- Guides a lifting screw where it leaves the base of a screw jack, and acts as the retracted stop.
- Datum: the housing's underside, on the screw's axis.
- Housing: 50 mm bore, edge broken 0.5 mm. A turning journal in the same bore ends 15 mm above the datum.
- Screw: 39.8 mm over its thread, sliding 150 mm without turning.
- Stop: a flat boss face, 50 mm outside diameter, arrives 14 mm below the datum. A blocked drive can press it upwards with 80 kN.
- The frame opening below the datum is 70 mm across.
- Greased thread, workshop dust, up to 80 °C.
- 300 a year.

The bush has to slide on a steel thread and take a hard knock from below, so I use CuAl10 bronze. It is turned from cast hollow bar, outside and bore in one chucking to keep them concentric.

The upper part is 50.08 mm in diameter and 14 mm long. It presses into the bore and stops 1 mm short of the turning journal. A 58 mm flange, 14 mm thick, puts the stop face at the right height and carries the blow into the housing instead of leaving it to the press fit. At 80 kN the stop face sees 138 N/mm² and the flange's seat 134 N/mm².

The bore is 40 mm, 0.2 mm over the screw. Pressing in may close it by about 0.08 mm, which still leaves running play. The 1 mm chamfers at both ends lead the bush into the housing and the screw into the bush.

The part in FreeCAD (millimetres):

```python
"""Guide bush. The flange hangs under z = 0."""

import FreeCAD as App
import Part
from FreeCAD import Vector

TR_D = 40
EDGE = 1
BUSH_D, BUSH_PRESS, BUSH_L, BUSH_FLANGE_D, BUSH_FLANGE_T = 50, 0.08, 14, 58, 14

bush = Part.makeCylinder((BUSH_D + BUSH_PRESS) / 2, BUSH_L)
flange = Part.makeCylinder(BUSH_FLANGE_D / 2, BUSH_FLANGE_T, Vector(0, 0, -BUSH_FLANGE_T))
hole = Part.makeCylinder(TR_D / 2, BUSH_L + BUSH_FLANGE_T + 2, Vector(0, 0, -BUSH_FLANGE_T - 1))
bush = bush.fuse(flange).cut(hole).removeSplitter()

ends = [
    e for e in bush.Edges
    if abs(e.CenterOfMass.z + BUSH_FLANGE_T) < 1e-4 or abs(e.CenterOfMass.z - BUSH_L) < 1e-4
]
bush = bush.makeChamfer(EDGE, ends)

result = bush
Part.show(result)
```
